This hollow shaft carries a robot's wrist-bend drive along the forearm, around a second shaft of 12 mm.

From the bend axis, in mm:

- Thrust washers at 29 and 687 bear on its ends.
- Mitre gear, bore 25, from 29 to 45, with a 3 mm shim between it and the first bearing; spur wheel, bore 25, from 667 to 684, to be held lengthwise. Both are keyed.
- Bearings 25 by 47 by 12, at 48 to 60 and 575 to 587. The first locates the shaft; the second slides in its housing.
- Lip seals: for 28 diameter at 61 to 68, for 25 at 592 to 599.
- The inner shaft runs in a needle bearing, 12 by 16 by 10, with a 3 wide seal, at each end.
- Housing bores around it: 34.
- It is inserted from the front, so nothing behind the second bearing may exceed 25.
- Peak 6.5 N m, up to 2300 rpm.
- 300 a year.

Torque is no problem here: even in the thinnest wall, 1.4 mm under the key seats, 6.5 N m makes only 6500 / (2 × 320 × 1.4) = 7 MPa. What counts is that it runs true over 658 mm. On 527 mm between bearings the bare tube, 30 by 15 mm, has its bending resonance near 15,000 rpm, far above 2300.

I turn it from C45, because lip seals need a hard track. It is induction hardened in one pass from seal to seal. That bows it, so it is straightened, and all seats and lands are then ground in one holding.

The 30 mm lands form the bearings' shoulders. Lands of 28 mm, to suit the brief's front seal, would be too low: the 0.5 mm lead-in would leave a flat of only 27 mm, while a 6005 bearing, whose corner may take up 1 mm, asks for 28.2. At 30 mm the flat is 29. So I depart from the brief in one size, and ask the front housing's designer for a 30 by 40 by 7 seal in place of the 28 by 40 by 7; it fits the same bore. The lands are flush with the tube, so I start from 32 mm bar, which leaves them stock for grinding. The tail stays at 25 mm all the way, so that it threads through the rear housing. Two circlip grooves there hold the spur wheel.

Both ends are bored to 15.98 mm, 13.5 deep, for needle bearing and seal. The key seats lie right over them. I use low keys, 3.1 mm deep, which leave 1.4 mm of wall; the usual 4 mm seat would leave half a millimetre.

The model, in FreeCAD:

```python
"""Tube shaft."""

import FreeCAD as App
import Part
from FreeCAD import Vector

FOREARM_LENGTH = 790
SLIP = 0.02  # off a keyed shaft
TIGHT = 0.01  # on a bearing's pressed seat
LEAD = 0.5  # lead-in chamfer

J4_REDUCER_FACE = 50
KEYS = {25: (8, 5, 3.1)}
BEARINGS = {"6005": (25, 47, 12)}
SHAFT_CIRCLIP = (23.9, 28.6, 1.2)
SHAFT_CIRCLIP_WIDTH = 1.3


def cut_keyseat(shape, key):
    shaft, middle, length = key
    x = shaft / 2 - KEYS[shaft][2]
    r = KEYS[shaft][0] / 2
    low, high = middle - length / 2 + r, middle + length / 2 - r
    seat = Part.Wire([
        Part.LineSegment(Vector(x, r, low), Vector(x, r, high)).toShape(),
        Part.Arc(Vector(x, r, high), Vector(x, 0, high + r), Vector(x, -r, high)).toShape(),
        Part.LineSegment(Vector(x, -r, high), Vector(x, -r, low)).toShape(),
        Part.Arc(Vector(x, -r, low), Vector(x, 0, low - r), Vector(x, r, low)).toShape(),
    ])
    return shape.cut(Part.Face(seat).extrude(Vector(shaft, 0, 0)))


def make_turned(outside, inside, keys=()):
    """A turned piece: its outside and its bore, both from the low end to the high one."""
    points = [Vector(r, 0, z) for r, z in outside + inside[::-1]]
    outline = Part.makePolygon(points + points[:1])
    shape = Part.Face(outline).revolve(Vector(0, 0, 0), Vector(0, 0, 1), 360)
    for key in keys:
        shape = cut_keyseat(shape, key)
    return shape


def make_ring(inside, outside, height, z):
    base = Vector(0, 0, z)
    return Part.makeCylinder(outside / 2, height, base).cut(Part.makeCylinder(inside / 2, height, base))


J5_WHEEL_FACE = (7, 17)  # from, to
CASE_FRONT = -145
REAR_SEAT_Z = 6
REAR_FLOAT = 2
TUBE_SEAL = (30, 40, 7)  # its shaft size is also that of the lands, which are the bearings' shoulders
ROLL_HUB_LENGTH = REAR_SEAT_Z + BEARINGS["6005"][2] + 2 * REAR_FLOAT
DRIVING_MITRE_FRONT, DRIVING_MITRE_BACK = 29, 45  # z runs from the apex toward the hub
NEEDLE_BEARING = (12.03, 16, 10)
NEEDLE_SEAT = 13.5
MITRE_SHIM = (25.1, 31, 3)
FRONT_BEARING_Z = DRIVING_MITRE_BACK + MITRE_SHIM[2]
ROLL_HUB_Z = FOREARM_LENGTH + CASE_FRONT - J4_REDUCER_FACE
REAR_BEARING_Z = ROLL_HUB_Z - ROLL_HUB_LENGTH + REAR_FLOAT
J5_WHEEL_Z = FOREARM_LENGTH + CASE_FRONT + 22
WHEEL_GROOVES_Z = J5_WHEEL_Z - SHAFT_CIRCLIP_WIDTH, J5_WHEEL_Z + J5_WHEEL_FACE[1]
# the seals' tracks, on the front land and on the tail at 592 to 599, are induction hardened to 55 HRC and plunge ground to Ra 0.4, without lead
SHAFT_TUBE_D = TUBE_SEAL[0]
SHAFT_TUBE_BORE, SHAFT_TUBE_SEAT = 15, 25
SHAFT_TUBE_FRONT, SHAFT_TUBE_BACK = DRIVING_MITRE_FRONT, J5_WHEEL_Z + 20
TUBE_KEYS = [(25, DRIVING_MITRE_BACK - 7.5, 12), (25, J5_WHEEL_Z + 8.5, 14)]  # shaft, middle along the shaft, length


def tube_outside():
    land = SHAFT_TUBE_D / 2
    seat = (SHAFT_TUBE_SEAT + TIGHT) / 2
    hub = (SHAFT_TUBE_SEAT - SLIP) / 2
    width = BEARINGS["6005"][2]

    def end(tip, shoulder, way):
        return [
            (hub - LEAD, tip),
            (hub, tip + way * LEAD),
            (hub, shoulder - way * width),
            (seat, shoulder - way * (width - LEAD)),
            (seat, shoulder),
            (land - LEAD, shoulder),
            (land, shoulder + way * 1.5),
        ]

    return end(SHAFT_TUBE_FRONT, FRONT_BEARING_Z + width, 1) + end(SHAFT_TUBE_BACK, REAR_BEARING_Z, -1)[::-1]


def tube_inside():
    r, seat = SHAFT_TUBE_BORE / 2, NEEDLE_BEARING[1] / 2 - TIGHT
    end = [(seat + 0.3, 0), (seat, 0.3), (seat, NEEDLE_SEAT), (r, NEEDLE_SEAT)]
    return [(radius, SHAFT_TUBE_FRONT + z) for radius, z in end] + [(radius, SHAFT_TUBE_BACK - z) for radius, z in end[::-1]]


part = make_turned(tube_outside(), tube_inside(), TUBE_KEYS)
for z in WHEEL_GROOVES_Z:
    part = part.cut(make_ring(SHAFT_CIRCLIP[0], SHAFT_TUBE_D, SHAFT_CIRCLIP_WIDTH, z))

result = part
Part.show(result)
```
